Needed: the motor-end casing of an oil-filled planetary gearhead, 800 a year, as light as practical. Heights in mm from its end face, which seats on a motor adapter.

- Adapter: bore 110 H7 up to 14.3; four M5 screws on 100 from 22.5°.
- Shaft seal 40 x 62 x 7 at 0; two ball bearings 35 x 55 x 10 from 11 to 31, thrust 0.9 kN.
- Needle thrust bearing 60 x 85 on a shim, underside at 27.5, 3.3 kN.
- A carrier of diameter 89 turns above 32.8.
- Ring gear: diameter 116, seat at 41.5, eight M4 screws on 106 from 22.5°, 4 mm dowel on 106 at 0°.
- Next housing: 129.96 bore, which also grips a 130 mm bearing cup, face at 72, eight M6 threads on 139 from 20°. Nothing may pass 78.5; a 112 nut turns above 67.5.
- The upper joint carries 206 N m, reversing.
- Oil is changed with the motor fitted.

Low mass and a modest torque point to aluminium 6061-T6, turned from bar on both sides. The spigot and ring gear seat are finished in one chucking, in jaws bored true to the bearing seat, so the input gears run concentric.

The thrust bearing lies round a 59.8 mm boss that also holds the end of the ball bearings. With its shim, the thrust bearing overlaps them in height by 3.5 mm.

Eight M6 screws sit in pockets 21 mm wide. At the usual 15.4 N m each pulls 12.8 kN, or 290 MPa under its 10 mm head, which would sink in. At 7 N m it is 132 MPa, and friction still holds 8 x 5.8 x 0.15 x 0.0695 = 0.48 kN m, against 0.206.

Both M8 x 1 oil ports open at the side, clear of the adapter. A 4.5 mm hole leads from the floor down to the drain.

The part in FreeCAD (millimetres):

```python
"""Input housing. It stands with its end face on z = 0, but all heights in the constants count from the motor face, 25.5 mm below that."""

import math
import FreeCAD as App
import Part
from FreeCAD import Vector


class Corner:  # a corner of a turned outline
    def __init__(self, d, z, chamfer=0, radius=0):
        self.d, self.z, self.chamfer, self.radius = d, z, chamfer, radius


class Groove:  # diameters of its lip and floor, and its lower flank
    def __init__(self, lip, floor, z, width):
        self.lip, self.floor, self.z, self.width = lip, floor, z, width


class Drilled:  # a hole tapped (pitch) or reamed to depth in a drilled one
    def __init__(self, d, depth, drill, reach, pitch=0):
        self.d, self.depth, self.drill, self.reach, self.pitch = d, depth, drill, reach, pitch


class Bearing:  # count: its balls or rollers
    def __init__(self, bore, outside, width, count=0, cup=0):
        self.bore, self.outside, self.width, self.count, self.cup = bore, outside, width, count, cup


class Clip:  # a retaining ring: diameters in the groove and at its free edge
    def __init__(self, groove, free, thickness):
        self.groove, self.free, self.thickness = groove, free, thickness


class Port:  # an oil port at the rear: its mouth, the depth of its spot face, and the thread under that
    def __init__(self, y, z, spot, hole):
        self.y, self.z, self.spot, self.hole = y, z, spot, hole


Z_JOINT = 97.5  # ring gear housing to input housing
Z_FLANGE = 63.5  # underside of the input housing's flange
Z_NECK = 40  # lower end of its neck
Z_END = 25.5  # end face of the input housing
Z_LEDGE = 67  # seat of the input ring gear
Z_INPUT = 36.5  # lower face of the input bearings
EDGE = 0.5  # usual edge break
SLIP = 0.03  # clearance of the adapter's pilot, H7/g6
PILOT_FIT = 0.015  # mean interference of each short pilot that centres a ring gear, H6/m5: the screws draw it home
MAIN_SEAT = 0.04  # interference of the main bearings' cones and cups
CENTRING = 0.2  # clearance of a washer or thrust cage on what centres it
DRILL_POINT = 140
WASHER_T = 1


def circle(diameter, count, start=0):
    """Evenly spaced points on a pitch circle."""
    angles = [math.radians(start + 360 * k / count) for k in range(count)]
    return [(diameter / 2 * math.cos(a), diameter / 2 * math.sin(a)) for a in angles]


REAR_BEARING = Bearing(95, 130, 23, 35, cup=18)  # 32919
LOWER_THRUST = Bearing(60, 85, 3)
INPUT_BEARING = Bearing(35, 55, 10, 14)  # 61907-2RZ, a matched pair without end play
INPUT_SEAL = (40, 62, 7)
BORE_CLIP = Clip(58, 49, 2)
CLIP_PLAY = 0.1  # of a retaining ring in its groove
CLIP_SHIM_T = 0.5  # each shim is picked and lapped so that it holds its retaining ring against the far flank
LOWER_O_RING = (126, 1.5)
SQUEEZE, GROOVE_WIDTH = 0.2, 1.4  # as shares of the cord
CLEARANCE = {4: 4.5, 5: 5.5, 6: 6.6, 8: 9}  # ISO 273, medium
WAIST_D = 148
HOUSING_CIRCLE = 139
HOUSING_START = 20
HOUSING_SCREWS = circle(HOUSING_CIRCLE, 8, HOUSING_START)
SHIM_T = 1
Z_MIDDLE = 59
Z_LOWER_THRUST = Z_MIDDLE - LOWER_THRUST.width - 2 * WASHER_T
INPUT_RING_D = 116
INPUT_RING_CIRCLE = 106
INPUT_RING_PILOT_L = 8
INPUT_RING_SCREWS, INPUT_RING_DOWELS = circle(INPUT_RING_CIRCLE, 8, 22.5), circle(INPUT_RING_CIRCLE, 1)
FLANGE_D, NECK_D, ADAPTER_PILOT_D = 152, 115, 110
INPUT_SPIGOT_D, INPUT_MOUTH_D, CAVITY_D = REAR_BEARING.outside - MAIN_SEAT + PILOT_FIT, 120, 95
Z_SPIGOT = Z_JOINT + 6  # it stays more than 5 mm short of the bearing cup in the next housing, as room for that bearing's cage
Z_BEARINGS_TOP = Z_INPUT + 2 * INPUT_BEARING.width
Z_BOSS, Z_FLOOR = Z_MIDDLE - WASHER_T, Z_LOWER_THRUST - SHIM_T  # the lower thrust bearing lies round this boss
POCKET_D, POCKET_DEPTH, POCKETS = 21, 8.5, circle(145, 8, HOUSING_START)
INPUT_OUTSIDE = [Corner(ADAPTER_PILOT_D - SLIP, Z_END, EDGE), Corner(ADAPTER_PILOT_D - SLIP, Z_NECK), Corner(NECK_D, Z_NECK, 0.3), Corner(NECK_D, Z_FLANGE, radius=2),
                 Corner(FLANGE_D, Z_FLANGE, EDGE), Corner(FLANGE_D, 74, radius=10), Corner(WAIST_D, 83, radius=30), Corner(WAIST_D, Z_JOINT, 0.3),
                 Corner(INPUT_SPIGOT_D, Z_JOINT), Corner(INPUT_SPIGOT_D, Z_SPIGOT, EDGE)]
INPUT_BORE = [Corner(INPUT_SEAL[1], Z_END, EDGE), Corner(INPUT_SEAL[1], Z_END + INPUT_SEAL[2]), Corner(INPUT_BEARING.outside, Z_END + INPUT_SEAL[2], 0.3),
              Corner(INPUT_BEARING.outside, Z_BEARINGS_TOP), Corner(50, Z_BEARINGS_TOP), Corner(50, Z_BOSS),
              Corner(LOWER_THRUST.bore - CENTRING, Z_BOSS, EDGE), Corner(LOWER_THRUST.bore - CENTRING, Z_FLOOR), Corner(CAVITY_D, Z_FLOOR), Corner(CAVITY_D, Z_LEDGE),
              Corner(INPUT_RING_D, Z_LEDGE), Corner(INPUT_RING_D, Z_LEDGE + INPUT_RING_PILOT_L), Corner(INPUT_MOUTH_D, Z_LEDGE + INPUT_RING_PILOT_L + 5),
              Corner(INPUT_MOUTH_D, Z_SPIGOT, EDGE)]
LOWER_GLAND = Groove(REAR_BEARING.outside, REAR_BEARING.outside - 2 * LOWER_O_RING[1] * (1 - SQUEEZE), Z_JOINT + 1, LOWER_O_RING[1] * GROOVE_WIDTH)
BORE_CLIP_GROOVE = Groove(INPUT_BEARING.outside, BORE_CLIP.groove, Z_INPUT - CLIP_SHIM_T - BORE_CLIP.thickness, BORE_CLIP.thickness + CLIP_PLAY)
LEDGE_THREAD, LEDGE_DOWEL_HOLE = Drilled(4, 12.5, 3.3, 15, 0.7), Drilled(4, 6, 3.8, 8)
ADAPTER_THREAD, ADAPTER_SCREWS = Drilled(5, 12, 4.2, 15, 0.8), circle(100, 4, 22.5)
PLUG_SPOT_D, PLUG_PITCH = 13, 1
DRAIN = Port(NECK_D / 2, 47.5, 2, Drilled(8, 8.5, 7, 13.5, PLUG_PITCH))  # both plugs are reached with the motor fitted
FILLER = Port(WAIST_D / 2, 88, 4.5, Drilled(8, 12, 7, 14, PLUG_PITCH))
SUMP_HOLE, SUMP_AT = Drilled(4.5, Z_FLOOR - DRAIN.z, 4.5, Z_FLOOR - DRAIN.z), [(0, 45)]  # from the floor down to the drain


def section(outside, bore):
    """Half the section of a turned piece, with its lower face at z = 0."""
    base = outside[0].z
    corners = outside + bore[::-1]
    points = [Vector(c.d / 2, 0, c.z - base) for c in corners]
    bends = []
    for i, c in enumerate(corners):
        point = points[i]
        back = (points[i - 1] - point).normalize()
        ahead = (points[(i + 1) % len(points)] - point).normalize()
        half = back.getAngle(ahead) / 2
        setback = c.radius / math.tan(half) if c.radius else c.chamfer
        start, end = point + back * setback, point + ahead * setback
        bend = None
        if c.chamfer:
            bend = Part.LineSegment(start, end).toShape()
        elif c.radius:
            middle = point + (back + ahead).normalize() * (c.radius / math.sin(half) - c.radius)
            bend = Part.Arc(start, middle, end).toShape()
        bends.append((start, end, bend))
    edges = []
    for i, (start, end, bend) in enumerate(bends):
        edges.append(Part.LineSegment(bends[i - 1][1], start).toShape())
        if bend:
            edges.append(bend)
    return Part.Face(Part.Wire(edges))


def groove_section(groove, base):
    r1, r2 = sorted((groove.lip / 2, groove.floor / 2))
    z1 = groove.z - base
    z2 = z1 + groove.width
    return Part.Face(Part.makePolygon([Vector(r1, 0, z1), Vector(r2, 0, z1), Vector(r2, 0, z2), Vector(r1, 0, z2), Vector(r1, 0, z1)]))


def revolve(face):
    return face.revolve(Vector(0, 0, 0), Vector(0, 0, 1), 360)


def cutter(hole):
    """What a blind hole takes away, with its mouth at z = 0 and its drill point below."""
    point = hole.drill / 2 / math.tan(math.radians(DRILL_POINT / 2))
    tool = Part.makeCylinder(hole.d / 2, hole.depth, Vector(0, 0, -hole.depth))
    tool = tool.fuse(Part.makeCylinder(hole.drill / 2, hole.reach, Vector(0, 0, -hole.reach)))
    tool = tool.fuse(Part.makeCone(0, hole.drill / 2, point, Vector(0, 0, -hole.reach - point)))
    return tool.removeSplitter()


def mouths(points, z, down=False):
    """Places of holes in a face that looks up or down."""
    return [App.Placement(Vector(x, y, z), App.Rotation(Vector(1, 0, 0), 180 * down)) for x, y in points]


def rear(x, y, z):
    """A place on a face that looks to +y."""
    return App.Placement(Vector(x, y, z), App.Rotation(Vector(1, 0, 0), -90))


def cut_at(shape, tool, places):
    """Take the tool away from the shape at each place."""
    for place in places:
        shape = shape.cut(tool.transformed(place.toMatrix()))
    return shape


base = Z_END
housing = revolve(section(INPUT_OUTSIDE, INPUT_BORE))
for groove in (LOWER_GLAND, BORE_CLIP_GROOVE):
    housing = housing.cut(revolve(groove_section(groove, base)))
housing = cut_at(housing, Part.makeCylinder(POCKET_D / 2, POCKET_DEPTH), mouths(POCKETS, Z_FLANGE - base))
housing = cut_at(housing, Part.makeCylinder(CLEARANCE[6] / 2, Z_SPIGOT - base), mouths(HOUSING_SCREWS, 0))
housing = cut_at(housing, cutter(LEDGE_THREAD), mouths(INPUT_RING_SCREWS, Z_LEDGE - base))
housing = cut_at(housing, cutter(LEDGE_DOWEL_HOLE), mouths(INPUT_RING_DOWELS, Z_LEDGE - base))
housing = cut_at(housing, cutter(ADAPTER_THREAD), mouths(ADAPTER_SCREWS, 0, down=True))
housing = cut_at(housing, cutter(SUMP_HOLE), mouths(SUMP_AT, Z_FLOOR - base))
for port in (DRAIN, FILLER):
    place = rear(0, port.y - port.spot, port.z - base)
    housing = cut_at(housing, Part.makeCylinder(PLUG_SPOT_D / 2, 2 * port.spot), [place])
    housing = cut_at(housing, cutter(port.hole), [place])

result = housing.removeSplitter()
Part.show(result)
```
